Under a toy's circuit board lies a battery pouch that must not rattle or shift in falls and vibration; this part fills the space between them. The datum is the centre of the pouch's top face, which is covered with film and measures 17 mm across and 22 along. The board's underside is 1.3 mm above the film. Soldered wire ends come through 0.6 mm holes centred 7.2 mm to either side, and through a row of 0.9 mm holes centred 10.5 mm toward one end. Four lamp legs near the middle stick out 0.5 mm. The board is lowered onto the part and then held down. The yearly need is 500,000.

Foam takes up the spread in pouch thickness and presses gently, where a hard spacer would rattle or dent the cell. It is die cut from self-adhesive sheet, so it stays on the pouch while the board is lowered.

The sheet is 2.0 mm thick. In the 1.3 mm space it is squeezed by 35%, which keeps it pressing on a slightly thin cell. The lamp legs simply sink into it.

At 12 x 18 mm it stops 0.9 mm short of the wire holes at the sides and 1 mm short of the row at the end, so solder there does not lift it. The corners have a 1.5 mm radius.

CAD program (FreeCAD, mm):

```python
"""Cell pad."""

import FreeCAD as App
import Part
from FreeCAD import Vector

PAD_L, PAD_W, PAD_T, PAD_CORNER_R = 18.0, 12.0, 2.0, 1.5  # squeezed by a third
length = PAD_W
width = PAD_L
thickness = PAD_T

sheet = Part.makeBox(length, width, thickness, Vector(-length / 2, -width / 2, 0))
corners = [
    e for e in sheet.Edges
    if e.BoundBox.ZLength > thickness / 2
]
sheet = sheet.makeFillet(PAD_CORNER_R, corners)

result = sheet
Part.show(result)
```
